- Job: joins the two long beams of a welding robot's floor rail, and carries the beam that holds the drive's rack.
- Datum: the rail's middle plane, and the floor.
- The long beams' inner faces stand 208.4 mm either side of the middle plane. The part is welded between them.
- The rack beam, 76.2 mm wide, stands on the part's top, 141.6 mm above the floor and centred 102 mm to one side.
- A sheet-metal cable trough lies on the same top. It is held by two M6 screws, 36 and 116 mm to the other side.
- Foot plates under the beams reach 12.7 mm above the floor.
- Load: up to 9 kN along the rail, from the rack, 230 mm above the part's top, shared by ties 920 mm apart.
- Indoor welding shop, with dust and spatter.
- 1,000 a year.

The tie has to be stiff both ways and offer a flat top, so I take square tube, 101.6 × 101.6 × 6.35 mm in S235, sawn to 416.8 mm to fit between the beams. Its underside then hangs 40 mm above the floor, clear of the foot plates.

Strength isn't the question. If one tie took the whole 9 kN at 102 mm off centre, the bending moment at the nearer weld would be about 530 N m. Over a section modulus of 67,300 mm³, with the tube's round corners taken off, that is 8 MPa. The rack stands about 280 mm above the tube's middle, so the same load also twists it; the closed section takes that at about 16 MPa in shear.

The trough's two M6 threads go straight through the upper wall. At 6.35 mm it gives a full diameter of thread, so no nuts are needed inside a closed tube. They are drilled after welding, so that weld shrinkage doesn't move them.

The model, in CadQuery:

```python
"""Bed tie. It lies along x, across the rail: x = 0 is the rail's middle plane, and the rack beam stands toward +x. z = 0 is the tube's middle, 90.8 mm above the floor."""

import cadquery as cq


BEAM, BEAM_OUT = (101.6, 406.4, 6.35), 310
TIE = (101.6, 101.6, 6.35)
CHAIN_AT = -76
TROUGH_SCREWS = (CHAIN_AT - 80 / 2, CHAIN_AT + 80 / 2)


def hollow_section(size, length):
    """A rectangular tube along x: width, height and wall."""
    width, height, wall = size
    outer = cq.Workplane("XY").box(length, width, height).edges("|X").fillet(2 * wall)
    inner = cq.Workplane("XY").box(length, width - 2 * wall, height - 2 * wall).edges("|X").fillet(wall)
    return outer.cut(inner)


TIE_LENGTH = 2 * (BEAM_OUT - BEAM[0])

bar = hollow_section(TIE, TIE_LENGTH)

# trough screws: M6, through the top wall
screws = (
    cq.Workplane("XY", origin=(0, 0, TIE[1] / 2))
    .pushPoints([(x, 0) for x in TROUGH_SCREWS])
    .circle(6 / 2)
    .extrude(-(TIE[2] + 2))
)

result = bar.cut(screws)
```
